Either thigh of a heated, walking manikin is covered and carried by this shell, between a seam 110 mm below the hip axis and the knee axis 430 mm below it; its skin is 150 × 174 mm at the seam and about 110 mm across at the knee, and includes a heater 0.8 mm thick. Below the hip axis, a 130 mm ring reaches down to 132 mm with M5 threads at front and back at 122 mm, a 76 mm ring lies from 351 to 377 mm with M5 threads at the sides at 358 mm, and a ball of 50 mm radius surrounds the knee axis, along which an M10 pivot bolt with 20 mm washers reaches out to 61 mm from the leg's middle; at the back, under the heater, lie a two-pole connector across the seam and a cut-out of 8 × 20 × 4 mm at 175 mm. The calf folds back by 90°, bending at the seam reaches 64 N m, and four shells are needed a year.

At four a year a mould would never pay, so the shell is sintered in PA12, with seats and pockets printed in.

A wall of 4.2 mm, 5 mm with the heater, is ample: a tube of 65 mm radius has a modulus of about 56 cm³, and 64 N m gives 1.1 MPa. The metal rings take the screws' threads.

The upper bore is 130.6 mm and the lower one 76.4 mm, each with a little play for its ring. A cup of 50.8 mm radius clears the knee's ball, and a 32 mm bore along the axis clears the pivot bolt's washers and nut. Behind the knee the edge is cut back at 46°, about half the fold; the shin's side gives the rest.

The cut-out's pocket at the back has a 2.5 mm floor and a 3.6 mm lead hole, and a notch at the seam takes the connector. All screws lie on the middle planes, so one shell serves both legs.

The part in CadQuery (millimetres):

```python
"""Thigh shell."""

import math
import cadquery as cq

THIGH_L = 430
HIP_R = 88
HIP_SEAM = 110
WALL = 5
SEAT_PLAY = 0.4
WIDE_SEAT_PLAY = 0.6
RING_H = 26
RING_WALL = 7
RING_SCREW_Z = 19
KNEE_RING_D, THIGH_RING_D = 76, 130
THIGH_RING = (-22, 22)
THIGH_SCREWS = (-12, 12)
KNEE = dict(shank=53, ball=50, ring=KNEE_RING_D, clear=(46, 1))  # clear: degrees by which the skin is cut back before and behind the axis; the knee is turned round, so its 46 lie behind
THIGH = [(-436, -55, 55, -55, 55, 2, 0), (-390, -57, 57, -60, 58, 2.1, 0), (-330, -62, 62, -68, 66, 2.1, 0), (-250, -69, 69, -79, 76, 2.2, 0),
         (-170, -73, 73, -85, 84, 2.2, 0), (-HIP_SEAM, -75, 75, -87, 87, 2.3, 0), (-50, -84, 75, -HIP_R, HIP_R, 2.4, 0), (0, -94, 73, -HIP_R, HIP_R, 2.6, 0),
         (30, -98, 70, -82, 82, 2.7, 0), (56, -100, 65, -67, 67, 2.8, 0), (74, -100, 57, -46, 46, 2.8, 0), (84, -98, 46, -25, 25, 2.8, 0), (HIP_R, -92, 26, -7, 7, 2.6, 0)]
COAT = 0.8
ZONES = {"thigh": (THIGH, -175, 90)}  # rows, height and side of the cut-out
CUT_OUT, CUT_OUT_POCKET, PAD, PAD_FLOOR, BED = (8, 20, 4), (9, 28), (14, 34), 2.5, 1  # BED: resin between a part and the winding over it
ZONE_LEAD_Y, ZONE_LEAD_HOLE = 11.5, 3.6
LINK = (5, 4, 2.5)
LINK_NOTCH = (5.6, 8.6)
Z = cq.Vector(0, 0, 1)


def sin(degrees):
    return math.sin(math.radians(degrees))


def cos(degrees):
    return math.cos(math.radians(degrees))


def tan(degrees):
    return math.tan(math.radians(degrees))


def level(rows, z):
    """The row at z, on curves that pass through the given rows and never overshoot them."""
    z = min(max(z, rows[0][0]), rows[-1][0])
    k = min(sum(r[0] <= z for r in rows) - 1, len(rows) - 2)
    a, b = rows[k], rows[k + 1]
    h, t = b[0] - a[0], (z - a[0]) / (b[0] - a[0])

    def slope(i, c):
        rates = [(rows[j + 1][c] - rows[j][c]) / (rows[j + 1][0] - rows[j][0]) for j in (i - 1, i) if 0 <= j < len(rows) - 1]
        p, q = rates[0], rates[-1]
        return 2 * p * q / (p + q) if p * q > 0 else 0

    return [(1 + 2 * t) * (1 - t) ** 2 * a[c] + t * (1 - t) ** 2 * h * slope(k, c) + t * t * (3 - 2 * t) * b[c] + t * t * (t - 1) * h * slope(k + 1, c) for c in range(1, 7)]


def inset(rows, z, wall):
    """The row at z, a wall's thickness inside the skin."""
    near = [(level(rows, z + wall * sin(a)), wall * cos(a)) for a in range(-90, 91, 15)]
    return [(min if c % 2 else max)(row[c] + (-w if c % 2 else w) for row, w in near) for c in range(4)] + level(rows, z)[4:]


def spot(row, z, angle):
    """The point of a row's outline at an angle from +x."""
    x0, x1, y0, y1, n, narrow = row
    r = (abs(cos(angle)) ** n + abs(sin(angle)) ** n) ** (-1 / n)
    out = cq.Vector((x1 - x0) / 2 * r * cos(angle) * (1 - narrow * min(r * sin(angle), 0) ** 2), (y1 - y0) / 2 * r * sin(angle), 0)
    return cq.Vector((x0 + x1) / 2, (y0 + y1) / 2, z) + out


def skin(rows, z0, z1, wall, step=14, points=24, seam=45):
    """A smooth solid through the rows from z0 to z1, a wall's thickness inside the skin."""
    fine = [(z, inset(rows, z, wall)) for z in (z0 + (z1 - z0) * k / 300 for k in range(301))]
    run = [0]
    for a, b in zip(fine, fine[1:]):
        run.append(run[-1] + math.hypot(b[0] - a[0], max(abs(v - u) for u, v in zip(a[1][:4], b[1][:4]))))
    count, sections = max(round(run[-1] / step), 5), []
    seam = points * seam // 360
    for k in range(count + 1):
        way = run[-1] * k / count
        i = min(sum(r <= way for r in run) - 1, 299)
        z = fine[i][0] + (fine[i + 1][0] - fine[i][0]) * (way - run[i]) / (run[i + 1] - run[i])
        row, arcs = inset(rows, z, wall), []
        at = lambda j: spot(row, z, 360 * j / points)
        for j0, j1 in ((seam, points // 2 - seam), (points // 2 - seam, points + seam)):  # the back, and round the front
            ways = [(at(j + 0.05) - at(j - 0.05)) * 10 for j in (j0, j1)]
            arcs.append(cq.Edge.makeSpline([at(j) for j in range(j0, j1 + 1)], ways, parameters=list(range(j1 - j0 + 1)), scale=False))
        sections.append(cq.Wire.assembleEdges(arcs))
    return cq.Workplane(obj=cq.Solid.makeLoft(sections))


def radial(angle):
    return cq.Vector(cos(angle), sin(angle), 0)


def shell_screws(rows, z, angles, ring_d, bite=5.5):
    """The countersunk M5 screws through a shell into a ring: top of the head, way out and length."""
    screws = []
    for a in angles:
        reach = min(spot(level(rows, h), h, a).dot(radial(a)) for h in (z - 6, z, z + 6)) - 0.6
        reach = min(reach, ring_d / 2 + 24)
        length = next(n for n in (12, 16, 20, 25, 30) if n > reach - ring_d / 2 + bite)
        screws.append((cq.Vector(0, 0, z) + radial(a) * reach, radial(a), length))
    return screws


def countersink(body, screws):
    for at, out, length in screws:
        section = [(0, -length), (2.75, -length), (2.75, -3), (5.75, 0), (5.75, 90), (0, 90)]
        screw = cq.Workplane("XZ").polyline(section).close().revolve(360, (0, 0, 0), (0, 1, 0))
        place = cq.Location(cq.Plane(at + out * 0.15, None, out))
        body = body.cut(cq.Workplane(obj=screw.val().moved(place)))
    return body


def under_winding(rows, z, angle, high, span=0):
    """The floor of a pocket for a part that lies under the winding. Its z axis points out; its y axis follows the skin over the span, or else the rows' axis."""

    def at(a, h):
        return spot(inset(rows, h, COAT), h, a)

    across = at(angle + 1, z) - at(angle - 1, z)
    along = at(angle, z + span / 2) - at(angle, z - span / 2) if span else Z
    return cq.Workplane(cq.Plane(at(angle, z), across, across.cross(along))).workplane(offset=-BED - high)


def pad_place(zone):
    """The seat of a zone's cut-out."""
    return under_winding(*ZONES[zone], CUT_OUT[2], CUT_OUT[1])


def pocket(at, size):
    return at.box(*size, 12, centered=(True, True, False))


FRONT_BACK, SIDES = (-90, 90), (0, 180)
SCREWS = {
    "thigh top": shell_screws(THIGH, THIGH_SCREWS[0] - HIP_SEAM, FRONT_BACK, THIGH_RING_D),
    "thigh end": shell_screws(THIGH, KNEE["shank"] + RING_SCREW_Z - THIGH_L, SIDES, KNEE_RING_D),
}


def wedge(hinge):
    """All that lies below the cut at which a shell ends beside a hinge."""
    front, back = hinge["clear"]
    corners = [(-90, 90 * tan(front)), (0, 0), (90, 90 * tan(back)), (90, -30), (-90, -30)]
    return cq.Workplane("YZ", origin=(-90, 0, 0)).polyline(corners).close().extrude(180)


def socket(hinge):
    """The room for a hinge's tongue in the end of a shell: a cup for the ball, and a seat for the ring."""
    return [
        wedge(hinge),
        cq.Workplane().cylinder(200, 16).rotate((0, 0, 0), (0, 1, 0), 90),
        cq.Workplane().circle((hinge["ring"] + SEAT_PLAY) / 2).extrude(hinge["shank"] + RING_H).rotate((0, 0, 0), (0, 0, 1), 45),
        cq.Workplane().circle(hinge["ring"] / 2 - RING_WALL).extrude(hinge["shank"] + RING_H + 9),
        cq.Workplane().sphere(hinge["ball"] + 0.8).rotate((0, 0, 0), (0, 1, 0), 90),
    ]


def make_thigh_shell():
    top = THIGH_RING[0] - HIP_SEAM

    # the room inside, less the floor of the cut-out's pocket
    room = skin(THIGH, KNEE["shank"] + RING_H + 4 - THIGH_L, top - 4, WALL)
    room = room.cut(pocket(pad_place("thigh").workplane(offset=-PAD_FLOOR), PAD))
    thigh = skin(THIGH, THIGH[0][0], -HIP_SEAM, COAT).cut(room)

    # a bore for the ring from its mouth to the shoulder, with a lead-in, and the way through to the room
    r = (THIGH_RING_D + WIDE_SEAT_PLAY) / 2
    inner = THIGH_RING_D / 2 - RING_WALL
    section = [(0, 1 - HIP_SEAM), (r + 0.8, 1 - HIP_SEAM), (r + 0.8, -HIP_SEAM), (r, -HIP_SEAM - 0.8),
               (r, top), (inner, top), (inner, top - 6), (0, top - 6)]
    thigh = thigh.cut(cq.Workplane("XZ").polyline(section).close().revolve(360, (0, 0, 0), (0, 1, 0)))

    for tool in socket(KNEE):
        thigh = thigh.cut(tool.rotate((0, 0, 0), (0, 0, 1), 180).translate((0, 0, -THIGH_L)))
    thigh = countersink(thigh, SCREWS["thigh top"] + SCREWS["thigh end"])

    # the pocket into which the cut-out is set from outside, with a hole for the zone's lead
    thigh = thigh.cut(pocket(pad_place("thigh"), CUT_OUT_POCKET))
    thigh = thigh.cut(pad_place("thigh").moveTo(0, ZONE_LEAD_Y).circle(ZONE_LEAD_HOLE / 2).extrude(-2 * PAD_FLOOR))
    return thigh.cut(pocket(under_winding(THIGH, -HIP_SEAM, 90, LINK[2]), LINK_NOTCH))


result = make_thigh_shell()
```
